Each wheel shaft of a small tracked loader is pushed in from outside and must then stay in. This part holds it from inside the body.

- Shaft: 8 mm in diameter, with a groove 1.6 mm wide and 6.4 mm in diameter at its root.
- Body: the clip bears on a flat boss of 14 mm diameter round a bore of 8.3 mm. The bore is 13.3 mm long, and its roof is a gable with a flat top, whose two corners lie 4.6 mm from the axis. The shaft should have about 0.2 mm of end play.
- Wheel: screwed to the shaft, 15.2 mm from the groove's inner shoulder, it stops against the bore's outer end.
- Along the shaft there are 4.5 mm free between this boss and a motor's face.
- Fitted from above with pliers, square to the shaft, and taken off again for repairs.
- Side load up to 4 N, when the machine skids round; the shaft turns at 100 rpm.
- Four in each machine, 200 a year.

A ring that snaps on from the side needs a material that bends without cracking, so I choose PETG. It is printed flat and solid; the layers then follow the curve, and opening the clip doesn't pull them apart.

At 1.4 mm thick it leaves 0.2 mm in the groove. The shaft's end play is more than that: 15.2 - 13.3 - 1.4 = 0.5 mm, which is 0.3 mm too much. A thicker clip can't cure it, since 1.7 mm doesn't enter the groove; so I ask the shaft's designer to move the groove, at its full width, 0.3 mm toward the wheel. The play is then 14.9 - 13.3 - 1.4 = 0.2 mm, and the clip stays 1.4 mm thick. It still goes in: with the shaft pushed inward, 1.6 mm is open between the groove's inner shoulder and the boss. The outside diameter is 9.6 mm. That overlaps the shaft's shoulder by 0.75 mm and the rim of the bore by 0.65 mm, or 0.2 mm at the gable's two corners, enough for 4 N.

The mouth is 5.8 mm wide, so each side has to spring by 0.3 mm over the 6.4 mm root. In a ring 1.55 mm wide this strains the back by about 1 percent, by estimate, which PETG takes without yielding. The mouth flares outward to find the shaft, and its ends are corners of about 60 degrees, where the flare meets the outside. The program's last, straight cut passes 0.03 mm beyond them and takes nothing off.

The model, in build123d:

```python
"""Axle clip."""

import math
from build123d import *

CLIP_T, CLIP_GROOVE, CLIP_D, CLIP_BARB = 1.4, 6.4, 9.6, 0.3
groove = CLIP_GROOVE
outer = CLIP_D
thick = CLIP_T
barb = CLIP_BARB

gap = groove / 2 - barb
throat = math.sqrt((groove / 2) ** 2 - gap ** 2) + 0.4
with BuildPart() as part:
    with BuildSketch():
        Circle(outer / 2)
        Circle(groove / 2 + 0.05, mode=Mode.SUBTRACT)
        Polygon((0, gap), (-throat, gap), (-outer, gap + outer / 4), (-outer, -gap - outer / 4), (-throat, -gap), (0, -gap), align=None, mode=Mode.SUBTRACT)
        with Locations((-throat - groove / 6 - 0.6, 0)):
            Rectangle(outer, outer, align=(Align.MAX, Align.CENTER), mode=Mode.SUBTRACT)
    extrude(amount=thick)

result = part.part
```
